We need the seal between a robot's water pipe and the foot of its water cannon. Two flat steel flanges to EN 1092-1, DN80 PN16, face each other: 200 mm outside, eight 18 mm holes on a 160 circle for M16 bolts. The pipes in them are 88.9 outside. All sizes are from the common axis.

Inside is fire water, clean or dirty, at up to 10 bar, and at 15 bar in the test. The jet pushes back and down with up to 1.6 kN, at 35° to the joint's plane, along a line that crosses the axis 350 mm above it, so the joint is also rocked. The faces are as cut, not finely machined. Quantity: 40 a year.

Rubber fills the marks of roughly finished faces at a bolt load that M16 screws give easily, and EPDM lasts in water and weather. The sheet is 2.5 mm thick and is meant to be squeezed to about 2; whether the bolts do that over the full face is to be tested.

It covers the whole face, 200 mm outside, and not just a ring inside the bolts. The flanges then bear out to their edges when the cannon rocks them, and the eight 18 mm bolt holes centre the gasket. Its 88.9 bore equals the pipes' outside, which leaves the squeezed rubber some room before it reaches the stream. At 15 bar the water parts the joint with 1.5 × 6,207 mm² = 9.3 kN, or 1.2 kN per bolt.

Laser cutting suits 40 a year, since it needs no die.

The model, in FreeCAD:

```python
"""Flange gasket."""

from math import cos, radians, sin

import FreeCAD as App
import Part
from FreeCAD import Vector

RUBBER_T = 2.5
FEED_D = 88.9
FLANGE_D = 200
FLANGE_CIRCLE = 160
FLANGE_HOLE = 18
FLANGE_BOLTS = 8


def polar(r, angle, about=(0, 0)):
    return about[0] + r * cos(radians(angle)), about[1] + r * sin(radians(angle))


def circle_of(d, count, start=0):
    return [polar(d / 2, start + 360 * k / count) for k in range(count)]


def holes(d, points):
    """Round holes through the gasket."""
    return [Part.makeCylinder(d / 2, RUBBER_T + 2, Vector(x, y, -1)) for x, y in points]


FLANGE_HOLES = circle_of(FLANGE_CIRCLE, FLANGE_BOLTS, 180 / FLANGE_BOLTS)

gasket = Part.makeCylinder(FLANGE_D / 2, RUBBER_T)
gasket = gasket.cut(holes(FEED_D, [(0, 0)]) + holes(FLANGE_HOLE, FLANGE_HOLES))

result = gasket
Part.show(result)
```
